On a robot's shoulder, this part joins a wrist drive's clutch to a 20 mm thick cheek and encloses the joint's encoder, which is 56 mm across and 14 mm high, with two M3 screws on a 44 mm circle and a 5 mm cable out of its side. From the cheek's outer face, a 40 × 68 × 15 bearing lies 5 mm deep in a through bore and needs a shoulder; a shaft with a 23.5 mm collar passes out, and its key for the clutch starts at 27.5 mm. The clutch is 76 mm square, with a 58 mm spigot 3 mm long and four M6 screws on a 60 mm square that reach the cheek, which also has two M5 threads 42 mm from the axis; the torque is 30 N m, and 80 are needed a year.

Everything here is concentric: bearing, encoder, shaft and clutch. So I turn the part from aluminium bar, 100 mm across, and only the slot and the screw pockets are milled.

A spigot of 67.95 mm goes 5 mm into the cheek's bore. It centres the housing and is also the bearing's shoulder. Its end is recessed to 60 mm, so it touches only the outer ring.

The height adds up from a 4 mm floor, 14 mm for the encoder, 3 mm for the clutch's spigot and 1 mm of play: 22 mm, which leaves the shaft's key inside the clutch. One 58 mm pocket takes both encoder and spigot. A 26 mm hole lets the shaft's collar through.

The clutch's long M6 screws pass through to the cheek. Two sunk M5 screws at the edge of the clutch's square hold the housing when the drive is taken off. The cable leaves by a 9 mm slot, open toward the clutch, so it drops in with its encoder.

The part in CadQuery (millimetres):

```python
"""Encoder housing."""

import cadquery as cq

CLEAR = {3: 3.4, 4: 4.5, 5: 5.5, 6: 6.6, 8: 9, 10: 11, 12: 13.5, 20: 22}  # ISO 273 medium
BEARINGS = {  # bore, outside, width, shoulder of the inner ring
    "6801": (12, 21, 5, 14.9), "4903": (17, 30, 14, 22), "6804": (20, 32, 7, 23.8), "3004": (20, 42, 16, 27.5), "6005": (25, 47, 12, 32), "6008": (40, 68, 15, 49),
    "6910": (50, 72, 12, 56.5), "5013": (50, 80, 13, 64), "32016": (80, 125, 29, 100)}
LEAD = 0.5  # lead-in chamfer
SLIP = 0.04
HOUSED = 0.01  # taken off a bearing's housing (N7)
SMALL_HOLES, SMALL_SPIGOT = 30, 58  # 400 W
ENCODER_H = 14
ENCODER_SCREWS = [(0, -22), (0, 22)]
CHEEK_Y = 83
CHEEK_T = 20
CHEEK_OUT = CHEEK_Y + CHEEK_T
TRUNNION_END = 98
CAP_D = 100
CAP_H = 22
CAP_FLOOR = 4
CAP_SLOT = 9
CAP_SINK = 8
CAP_SCREWS = [(0, -42), (0, 42)]


def seat_for(size):
    """Diameter and depth of the bore for a bearing."""
    return BEARINGS[size][1] - HOUSED, BEARINGS[size][2]


spigot, low = seat_for("6008")[0] - SLIP, TRUNNION_END - CHEEK_OUT

cap = (
    cq.Workplane("XY")
    .circle(CAP_D / 2)
    .extrude(CAP_H)
    .faces(">Z")
    .workplane(origin=(0, 0, 0))
    .hole(SMALL_SPIGOT, CAP_H - CAP_FLOOR)
    .faces("<Z or >Z")
    .edges()
    .chamfer(LEAD)
)
plug = cq.Workplane("XY").circle(spigot / 2).extrude(low).faces("<Z").edges().chamfer(LEAD)
recess = cq.Workplane("XY", origin=(0, 0, low)).circle(60 / 2).extrude(1)

piece = cap.union(plug).cut(recess)
piece = piece.faces(">Z").workplane(origin=(0, 0, 0)).hole(26)
piece = (
    piece.faces(">Z")
    .workplane(origin=(0, 0, 0))
    .rect(2 * SMALL_HOLES, 2 * SMALL_HOLES, forConstruction=True)
    .vertices()
    .hole(CLEAR[6])
)
piece = piece.faces(">Z").workplane(origin=(0, 0, 0)).pushPoints(ENCODER_SCREWS).hole(3)
piece = (
    piece.faces(">Z")
    .workplane(origin=(0, 0, 0))
    .pushPoints(CAP_SCREWS)
    .cboreHole(CLEAR[5], 10, CAP_SINK)
)

slot_z = CAP_FLOOR + (ENCODER_H - CAP_SLOT) / 2
slot = cq.Workplane("XY", origin=(0, 0, slot_z)).box(
    CAP_D, CAP_SLOT, CAP_H - slot_z, centered=(False, True, False)
)
piece = piece.cut(slot)  # the encoder's cable drops in here

result = piece
```
